This is the left end wall of a slide stainer's clear hood. It carries the roof and an end door's pivot, and staff look through it.

Positions are (distance from the machine's back, height above the bench), in mm:
- The foot stands in a groove 8.9 wide, at height 121, from 93 to 400.
- The rear part rests on a steel housing 92 deep and 327 high. Under the panel, the housing's top front corner is cut back 3.5 each way.
- The roof sheet lies on top at height 365, from 1.5 to 305.
- A 5.8 pivot pin passes at (324, 361).
- A 6 mm sleeve, 8 long, stands on the steel cap at (45, 345). An M4 countersunk screw, head 8.4, clamps it. The cap is 2 mm inside the panel.

Cover the end of the closed door. Its outer face runs from height 373 down a 59° slope to (385, 283), then at 85°.

The hood is 1197 long, is fitted at 20 °C and works up to 40 °C in solvent vapour. The panel carries about 30 N. Two people lift the machine, so weight counts. We build 300 a year.

Staff must see in and the machine must stay light, so the panel is clear acrylic. Its 0.59 litres weigh 0.7 kg, against 1.5 kg in glass. It is laser cut from 8 mm sheet, and the screw's hole is drilled and countersunk afterwards from outside. Cutting and drilling leave stresses, from which acrylic cracks in cement and solvent vapour, so the panel is then annealed at 80 °C, before it is cemented to the roof.

The outline follows the door's two slopes and stands 0.5 to 1 mm proud, which hides the door's end. Behind the pivot the top edge steps down 8 mm for the roof. The rear is notched to sit over the housing. Both inside corners are rounded, 2.5 and 3 mm, because acrylic cracks from sharp ones.

Acrylic grows more than steel. Over 1197 mm and 20 K the difference is 1197 x 0.000058 x 20 = 1.4 mm, or 0.7 mm at each end. The panel therefore slides on the sleeve through a 6.2 mm hole. The countersink is 9.8 mm wide for an 8.4 mm head, which leaves that 0.7 mm before they touch. The pivot hole is 6 mm.

The part in build123d (millimetres):

```python
"""Left panel."""

from math import radians, tan
from build123d import *

T = 1.5
DEPTH = 400
DECK = 118
WALL_X = 92
HOUSING_TOP = 327
STRIP_H = 7
STRIP_GROOVE = 4
PANE = 8
SKIN = 5
ROOF_Z = 365
ROOF_X = 305
TOP = ROOF_Z + PANE
HOOD_SCREW, HOOD_SINK = (45, 345), 9.8
SLEEVE_HOLE = 6.2
PIVOT_X = 324
PIVOT_Z = 361
PIVOT_HOLE = 6
DOOR_R = TOP - PIVOT_Z
SLOPE = 59
KNEE_Z = 283
KNEE_R = 20
X, Y, Z = Vector(1, 0, 0), Vector(0, 1, 0), Vector(0, 0, 1)
DOWN = (Align.CENTER, Align.CENTER, Align.MAX)
CUT = Mode.SUBTRACT


def row(count, pitch, middle=0):
    return [middle + pitch * (k - (count - 1) / 2) for k in range(count)]


def facing(way, points):
    """Places whose z axis points along way."""
    return [Plane(origin=p, x_dir=Y if way.X else X, z_dir=way).location for p in points]


BROW = (DOOR_R * tan(radians(SLOPE / 2)), DOOR_R)
KNEE = (BROW[0] + (TOP - KNEE_Z) / tan(radians(SLOPE)), KNEE_Z - PIVOT_Z)


def outline(corners):
    """A face from corners (u, v) or (u, v, radius)."""
    with BuildSketch() as face:
        Polygon(*[c[:2] for c in corners], align=None)
        for u, v, *radius in corners:
            if radius:
                fillet(face.vertices().sort_by_distance((u, v, 0))[0], radius[0])
    return face.sketch


def prism(axis, start, end, corners):
    """An outline drawn along an axis; its corners give the other two coordinates."""
    plane, way = {"x": (Plane.YZ.offset(start), X), "y": (Plane.XZ.offset(-start), Y), "z": (Plane.XY.offset(start), Z)}[axis]
    with BuildPart() as part:
        with BuildSketch(plane):
            add(outline(corners))
        extrude(amount=end - start, dir=way)
    return part.part


def holes(places, d, depth=12, origin=Pos()):
    """Holes that go down from places; origin is where the piece stands among them."""
    with Locations(*[origin.inverse() * p for p in places]):
        Cylinder(d / 2, depth, align=DOWN, mode=CUT)


outside = -1

foot, notch, step = DECK + STRIP_H - STRIP_GROOVE, WALL_X + 1, ROOF_X + 2.5
with BuildPart() as part:
    add(prism("y", *row(2, PANE), [(notch, foot), (DEPTH - 0.5, foot), (PIVOT_X + KNEE[0] + 1, KNEE_Z, KNEE_R + SKIN), (PIVOT_X + BROW[0] + 1, TOP, DOOR_R),
                                   (step, TOP), (step, ROOF_Z, 2.5), (T, ROOF_Z), (T, HOUSING_TOP), (notch, HOUSING_TOP, 3)]))
    holes(facing(-Y, [(PIVOT_X, -PANE / 2, PIVOT_Z)]), PIVOT_HOLE)
    with Locations(*facing(Y * outside, [(HOOD_SCREW[0], outside * PANE / 2, HOOD_SCREW[1])])):
        CounterSinkHole(SLEEVE_HOLE / 2, HOOD_SINK / 2, PANE, 90)

result = part.part
```
